Two corrugated conduits, 30.9 mm in diameter, run side by side through the hollow arm of a welding robot, and this piece holds them in place. It stands on the inner face of a cover plate, which is the datum: the conduits' centres lie 63 mm above it and 44 mm apart, and the arm's opposite wall is 79 mm above it. The plate has two Ø5.5 holes, 44 mm apart, in line across the arm. The piece enters with its plate through a window 88 mm wide across the arm and 40 mm long, after the conduits have been drawn through, and has to take hold of them blind. The conduits tug as the arm swings, with up to 50 N. We need 600 a year.

Nobody can reach in to close a clamp, so the saddle snaps over the conduits as its plate is pressed home. Each eye is 30.9 mm in diameter and opens upward through a throat about 26 mm wide, with a flared mouth to find the conduit. The corrugated conduit gives as it passes.

I cut it from 12 mm acetal plate, which is smooth against the conduits and takes threads. A laser cuts the whole outline, so 600 a year need no mould.

It is 86 mm wide, 1 mm clear of the window on each side, and 75 mm tall. The far wall is then 4 mm away. A seated conduit reaches 78.5 mm, so the wall stops it 0.5 mm later and it can't leave its eye. Two M5 threads, 16 mm deep, lie in the foot, under the eyes.

The part in build123d (millimetres):

```python
"""Conduit saddle, drawn lying flat: y is the height above the cover plate's inner face, and z runs along the arm."""

from dataclasses import dataclass
from math import radians, tan
from build123d import *

PITCH = {3: 0.5, 4: 0.7, 5: 0.8, 6: 1, 8: 1.25, 10: 1.5, 12: 1.75, 14: 2, 25: 1.5, 32: 1.5}
DRILL_POINT = 140
WAY = {"+X": (1, 0, 0), "-X": (-1, 0, 0), "+Y": (0, 1, 0), "-Y": (0, -1, 0), "+Z": (0, 0, 1), "-Z": (0, 0, -1)}


def grid(us, vs):
    return [(u, v) for u in us for v in vs]


def both(size):
    return -size, size


def point(axis, level, spot):
    """The point at a level along an axis; spot gives the other two coordinates in the order x, y, z."""
    return {"X": (level, *spot), "Y": (spot[0], level, spot[1]), "Z": (*spot, level)}[axis[-1]]


@dataclass
class Holes:
    """A pattern of like holes in the face that looks toward side. kind: drill, tap, ream, or bore (flat floor)."""

    kind: str
    side: str
    level: float
    spots: list
    d: float
    depth: float
    through: bool = False
    sunk: tuple = None  # counterbore: diameter, depth
    back: tuple = None  # spot face at the far end: diameter, depth
    lead: float = 0  # lead-in chamfer
    fine: float = 0  # the pitch, if it isn't the coarse one
    tilt: float = 0  # slanted holes: side, level and spots hold for the piece turned so far about its y

    @property
    def pitch(self):
        return (self.fine or PITCH[self.d]) if self.kind == "tap" else 0

    @property
    def mouth(self):
        return self.sunk[0] if self.sunk else self.d

    def places(self, lift=0):
        seat = lift - (self.sunk[1] if self.sunk else 0)
        return [Rot(0, -self.tilt, 0) * Plane(point(self.side, self.level, s), z_dir=WAY[self.side]).offset(seat).location for s in self.spots]

    def drilled(self):
        """The drill's diameter, and the depth that its full diameter reaches."""
        d, more = {"tap": (self.d - self.pitch + 0.01, 3 * self.pitch), "ream": (self.d - (0.1 if self.d < 5 else 0.2 if self.d < 13 else 0.5), 1)}.get(self.kind, (self.d, 0))
        return round(d, 1) if more else d, self.depth + (0 if self.through else more)


CONDUIT = 30.9
TWIN_APART = 22
SADDLE_WIDTH, SADDLE_T, SADDLE_EYE, SADDLE_HEIGHT, SADDLE_MOUTH = 86, 12, 63, 75, 26  # the conduits snap in, and the tunnel's wall keeps them there
SADDLE_TAPS = Holes("tap", "-Y", 0, grid(both(TWIN_APART), [SADDLE_T / 2]), 5, 16)


def figure(corners):
    """A polygon. A third number rounds that corner, or chamfers it if negative."""
    with BuildSketch() as sketch:
        Polygon(*[c[:2] for c in corners], align=None)
        for u, v, size in (c for c in corners if len(c) == 3):
            corner = sketch.vertices().sort_by_distance((u, v, 0))[0]
            if size > 0:
                fillet(corner, size)
            else:
                chamfer(corner, -size)
    return sketch.sketch


def turned(corners, on=Plane.XY, mode=Mode.ADD):
    """Revolves a half section of (radius, height) about a plane's normal."""
    revolve(Plane(on.origin, on.x_dir, -on.y_dir) * figure(corners), Axis(on.origin, on.z_dir), mode=mode)


def cut(*patterns):
    """Cuts patterns of holes, each with its lead-in, counterbore, drill point and spot face."""
    tools = []
    for holes in patterns:
        r, (core, deep) = holes.d / 2, holes.drilled()
        mouth = holes.mouth / 2
        wall = [(mouth + holes.lead, 0), (mouth, -holes.lead)] if holes.lead else [(mouth, 0)]
        if holes.sunk:
            wall += [(mouth, -holes.sunk[1]), (r, -holes.sunk[1])]
        wall.append((r, -holes.depth))
        if holes.back:
            wall += [(holes.back[0] / 2, -deep), (holes.back[0] / 2, -deep - holes.back[1])]
        elif core < holes.d and not holes.through:
            wall += [(core / 2, -holes.depth), (core / 2, -deep)]
        tip = 0 if holes.through or holes.kind == "bore" else core / 2 / tan(radians(DRILL_POINT / 2))
        with BuildPart(mode=Mode.PRIVATE) as tool:
            turned([(0, 0), *wall, (0, wall[-1][1] - tip)])
        tools += [place * tool.part for place in holes.places(holes.sunk[1] if holes.sunk else 0)]
    add(tools, mode=Mode.SUBTRACT)


def pierce(spots, d):
    with Locations(spots):
        Circle(d / 2, mode=Mode.SUBTRACT)


def saddle_blank():
    half, mouth, throat = SADDLE_WIDTH / 2, SADDLE_MOUTH / 2, SADDLE_HEIGHT - 4
    with BuildSketch() as sketch:
        add(figure([(-half, 0), (half, 0), (half, SADDLE_HEIGHT, 3), (-half, SADDLE_HEIGHT, 3)]))
        pierce(grid(both(TWIN_APART), [SADDLE_EYE]), CONDUIT)
        with Locations(grid(both(TWIN_APART), [0])):
            add(figure([(mouth, SADDLE_EYE), (mouth, throat), (mouth + 2, SADDLE_HEIGHT), (-mouth - 2, SADDLE_HEIGHT), (-mouth, throat), (-mouth, SADDLE_EYE)]), mode=Mode.SUBTRACT)
    return sketch.sketch


with BuildPart() as saddle:
    extrude(saddle_blank(), SADDLE_T)
    cut(SADDLE_TAPS)

result = saddle.part
```
